This small piston turns pilot air into the push that shifts a valve spool.

- It runs in an aluminium cylinder of 8 mm bore, 5 mm long from an inner shoulder to a flat end wall. It must travel 2.5 mm and be stopped by both.
- Pilot air enters through the end wall, at least 1.7 mm from the axis. It must act on the whole piston from the start, even with the piston resting on that wall.
- The spool's end is 2.5 mm in diameter with a 0.2 mm chamfer. It enters the piston by 1.6 mm from the shoulder side and has to stay attached. The piston only ever pushes it.
- A rubber ring seals the piston: 5.2 mm bore, 8.12 mm outside, 0.8 mm wide. It needs a groove with a 5.4 mm root.
- Pressure is 2.5 to 8 bar, so the push reaches 50.3 mm² x 0.8 N/mm² = 40 N.
- Greased for life, dry air, -5 to 50 °C.
- Make 220,000 a year.

The cylinder is 5 mm long and the travel 2.5 mm, so the piston must be exactly 2.5 mm long overall. Everything else has to fit in that.

The last 0.2 mm is a pip, 3 mm across. It meets the end wall inside the air inlet and holds the rest of the face off. Without it the piston would lie flat over the inlet, and air would start on the inlet's mouth alone.

From the other side a 2.45 mm socket grips the 2.5 mm spool end. The push goes through the socket's 0.9 mm floor, where the chamfered spool end bears with 40 N / 3.46 mm² = 12 MPa. Acetal carries that, and slides on the cylinder without scoring it if the two touch.

The outside is 7.8 mm, 0.1 mm clear all round. The ring groove is 0.8 mm wide, a snug fit, with 0.75 mm of plastic on either side.

I have it turned from rod instead of moulded, because a mould's parting line would cross the groove and open a leak under the ring.

The part in CadQuery (millimetres):

```python
"""Piston. Its pip stops the spool, and lets air in behind it."""

import cadquery as cq

BODY_L = 42
STROKE = 2.5
SHOULDER = 16
RING_W = 0.8
PISTON_D, PISTON_L, PISTON_ROOT, PISTON_SOCKET, PIP_D = 7.8, 2.3, 5.4, (2.45, 1.6), 3
PIP_END = BODY_L / 2 - SHOULDER - STROKE

socket, depth = PISTON_SOCKET

groove = (
    cq.Workplane("XY", origin=(0, 0, PISTON_L / 2 - RING_W / 2))
    .circle(PISTON_D / 2 + 1)
    .circle(PISTON_ROOT / 2)
    .extrude(RING_W)
)

result = (
    cq.Workplane("XY")
    .circle(PISTON_D / 2)
    .extrude(PISTON_L)
    .faces(">Z")
    .workplane()
    .circle(PIP_D / 2)
    .extrude(PIP_END - PISTON_L)
    .cut(groove)
    .cut(cq.Workplane("XY").circle(socket / 2).extrude(depth))
)
```
